The base closes a benchtop centrifuge from below and carries its drive and 24 V electronics, so it must not feed a flame. Positions are x, y from the housing's centre, y rearward, heights from the bench. It meets the shell at height 27 on a 180 × 270 mm outline, and four downward shell bosses at height 78, at (±70, −50) and (±43, 115). It holds a 124 × 120 mm steel plate centred at (0, 37) with M3 holes at (±52, −3) and (±52, 77), and must clear three isolator studs 36 mm from that centre, at 90, 210 and 330 degrees. A circuit board screws down at height 25, at (±55, −120) and (±55, −72). Four 16 mm feet, 6 mm high, sit at (±65, −100) and (±65, 118). A rocker switch and DC socket face rearward at height 38.5. A rod must reach the lock at (−13, −51), height 50. Cooling air enters here; spills must drain. 4,000 a year.

So many fixed points in one piece, 4,000 times a year, call for injection moulding, in flame-retardant ABS with a 2.5 mm floor.

Four hollow towers rise from the floor to the shell's bosses. Their walls are 1.9 mm, and they taper about 1 degree inside and out so that they leave the mould. The screws sit deep inside them, so short ones do. The legs are hollow too, which avoids thick lumps over the feet.

A lip 2.5 mm high locates the shell. Switch and socket stand in a closed recess whose floor is open to the outside, so liquid there drains without entering the case. This recess needs the mould's one slide.

Two rows of eleven slots, 16 × 2.5 mm, let air in. A tapered tube guides the release rod up to height 47, just under the lock. A 5 mm hole drains the lock's area, and three small bridges take cable ties.

CAD program (CadQuery, mm):

```python
"""Base."""

from math import cos, radians, sin
import cadquery as cq

WIDTH = 180
LENGTH = 270
WALL = 2.5
BASE_Z, SEAM_Z, DECK_Z = 14, 27, 90
LEAN = 6  # of the shell's walls, from seam to deck
FRONT_R, REAR_R, DECK_REAR_R = 24, 30, 50
AXIS_Y = 37
FLOOR_Z = BASE_Z + WALL
LIP, LIP_H = 1.2, 2.5
GATE_X, GATE_W = -44, 12  # of the shell's gate, under its rear rim
BOSS_D, PILOT_D, CLEAR_D = 6.4, 2.3, 3.4  # for 2.9 thread-forming screws
TOWER_Z = 78
TOWERS = [(s * x, y) for x, y in ((70, -50), (43, 115)) for s in (-1, 1)]
FEET, FOOT_D, FOOT_H = [(x, y) for y in (-100, 118) for x in (-65, 65)], 16, 6
PORT_Y, PORT_Z, PORT_W, SWITCH_X, JACK_X = 128, 38.5, 56, -11, 14
BRIDGES, BRIDGE_Z = [(-72, 70), (-72, -20), (10, -51.5)], FLOOR_Z + 3.5  # for cable ties
STANDOFF = 8.5
MAIN_BOARD_Y = -96
MAIN_SCREWS = [(x, MAIN_BOARD_Y + y) for y in (-24, 24) for x in (-55, 55)]
STRIKER_Y = -52
BALLAST_SCREWS = [(x, y) for y in (-40, 40) for x in (-52, 52)]
MOUNTS = [(36 * cos(radians(a)), 36 * sin(radians(a))) for a in (90, 210, 330)]
HOOK_Y = STRIKER_Y + 1
PIVOT_Z = 54
TAIL_Z = PIVOT_Z - 4
RELEASE_X = -13


def plan(z, inset, rear_r=REAR_R):
    """The housing's outline at height z, drawn in from the seam's by inset."""
    outline = (
        cq.Sketch()
        .rect(WIDTH - 2 * inset, LENGTH - 2 * inset)
        .vertices("<Y").fillet(FRONT_R - inset)
        .reset()
        .vertices(">Y").fillet(rear_r - inset)
        .reset()
    )
    return outline.moved(cq.Location((0, 0, z)))


def hull(inset, z0, z1):
    """The leaning walls that shell and lid share."""
    rise = [(z - SEAM_Z) / (DECK_Z - SEAM_Z) for z in (z0, z1)]
    outlines = [plan(z, inset + LEAN * f, REAR_R + (DECK_REAR_R + LEAN - REAR_R) * f) for z, f in zip((z0, z1), rise)]
    return cq.Workplane().placeSketch(*outlines).loft(ruled=True)


def turned(corners):
    """A solid about z from corners (r, z)."""
    return cq.Workplane("XZ").polyline(corners).close().revolve(360, (0, 0, 0), (0, 1, 0))


def placed(part, points):
    """Copies of a part, one at each point."""
    return cq.Workplane().pushPoints(points).eachpoint(lambda loc: part.val().moved(loc))


def boss(length, depth=9.5):
    """A screw boss: its seat at z = 0, its root at z = -length."""
    return turned([(0, -length), (BOSS_D / 2 + length * 0.015, -length), (BOSS_D / 2, 0), (PILOT_D / 2 + 0.3, 0),
                   (PILOT_D / 2, -0.5), (PILOT_D / 2 - depth * 0.009, -depth), (0, -depth)])


def base_body(inset, z0, z1):
    outlines = [plan(z, inset + (SEAM_Z - z) * 0.05) for z in (z0, z1)]
    return cq.Workplane().placeSketch(*outlines).loft(ruled=True)


def leg_well():
    r = FOOT_D / 2 + 1.5 - WALL
    return turned([(0, FOOT_H + WALL), (r, FOOT_H + WALL), (r + 0.5, FLOOR_Z + 1), (0, FLOOR_Z + 1)])


def tower_bore():
    seat = TOWER_Z - WALL
    return turned([(0, BASE_Z), (4.7, BASE_Z), (3.5, seat), (CLEAR_D / 2, seat), (CLEAR_D / 2, TOWER_Z), (0, TOWER_Z)])


def release_bore():
    return turned([(0, BASE_Z), (2.4, BASE_Z), (1.7, TAIL_Z - 3), (0, TAIL_Z - 3)])


def gate_relief():
    return cq.Workplane(origin=(GATE_X, LENGTH / 2, SEAM_Z - 0.8)).box(
        GATE_W + 2, 2 * LIP + 0.4, 0.8, centered=(True, True, False))


def tie_tunnel():
    """The steel that forms a bridge's tunnel comes up through the floor."""
    return cq.Workplane(origin=(0, 0, BASE_Z)).rect(5, 5).extrude(BRIDGE_Z - 1.5 - BASE_Z, taper=4)


def port_drain():
    """What runs into the port recess leaves through the floor, outside the case."""
    return (
        cq.Workplane(origin=(0, PORT_Y + 1.8, BASE_Z))
        .rect(PORT_W - 0.4, 4.2)
        .extrude(SEAM_Z + LIP_H - BASE_Z, taper=1)
    )


def port_recess():
    return cq.Workplane(origin=(0, PORT_Y, SEAM_Z + LIP_H)).box(
        PORT_W - 0.4, 40, 2 * (PORT_Z - SEAM_Z - LIP_H), centered=(True, False, False))


def port_holes():
    return (
        cq.Workplane("XZ", origin=(0, PORT_Y, 0))
        .moveTo(SWITCH_X, PORT_Z).rect(19.2, 12.9)
        .moveTo(JACK_X, PORT_Z).circle(4.1)
        .extrude(3)
    )


def make_base():
    base = (
        base_body(0, BASE_Z, SEAM_Z)
        .edges("<Z").fillet(1)
        .union(hull(LIP + 0.2, SEAM_Z, SEAM_Z + LIP_H))
        .cut(base_body(WALL + 0.3, FLOOR_Z, SEAM_Z + LIP_H + 1))
        .cut(gate_relief())
    )

    # Hollow legs and screw towers
    r = FOOT_D / 2 + 1.5
    leg = turned([(0, FOOT_H), (r, FOOT_H), (r + 0.5, BASE_Z + 1), (0, BASE_Z + 1)])
    base = base.union(placed(leg, FEET)).cut(placed(leg_well(), FEET))
    tower = turned([(0, BASE_Z + 1), (6.6, BASE_Z + 1), (5.4, TOWER_Z), (0, TOWER_Z)])
    base = base.union(placed(tower, TOWERS)).cut(placed(tower_bore(), TOWERS))

    # Guide for a rod that frees the lid without power
    guide = turned([(0, BASE_Z + 1), (4.2, BASE_Z + 1), (3.4, TAIL_Z - 3), (0, TAIL_Z - 3)])
    base = (
        base.union(guide.translate((RELEASE_X, HOOK_Y, 0)))
        .cut(release_bore().translate((RELEASE_X, HOOK_Y, 0)))
        .union(placed(boss(STANDOFF + 0.5, STANDOFF), [(x, y, FLOOR_Z + STANDOFF) for x, y in MAIN_SCREWS]))
    )

    # Bridges for cable ties
    bridge = cq.Workplane(origin=(0, 0, FLOOR_Z)).rect(3.4, 8).extrude(BRIDGE_Z - FLOOR_Z, taper=2)
    base = base.union(placed(bridge, BRIDGES)).cut(placed(tie_tunnel(), BRIDGES))

    # Air slots, a drain under the striker's slot, and holes for the ballast's screws and the isolators' studs
    openings = (
        cq.Workplane(origin=(0, 0, BASE_Z))
        .pushPoints([(7 * i, y) for y in (-35, MAIN_BOARD_Y) for i in range(-5, 6)])
        .slot2D(16, 2.5, 90)
        .pushPoints([(x, y + AXIS_Y) for x, y in BALLAST_SCREWS])
        .circle(CLEAR_D / 2 + 0.2)
        .pushPoints([(0, STRIKER_Y), *((x, y + AXIS_Y) for x, y in MOUNTS)])
        .circle(2.5)
        .extrude(WALL)
    )
    base = base.cut(openings)

    # Recess for switch and socket; its cheeks and lintel lie against the shell
    housing = (
        cq.Workplane(origin=(0, PORT_Y - WALL + 5, BASE_Z + 1))
        .rect(PORT_W + 2 * WALL, 10)
        .extrude(PORT_Z + 10 - BASE_Z, taper=0.7)
        .intersect(hull(WALL + 0.2, BASE_Z, DECK_Z))
    )
    return base.union(housing).cut(port_drain()).cut(port_recess()).cut(port_holes())


result = make_base()
```
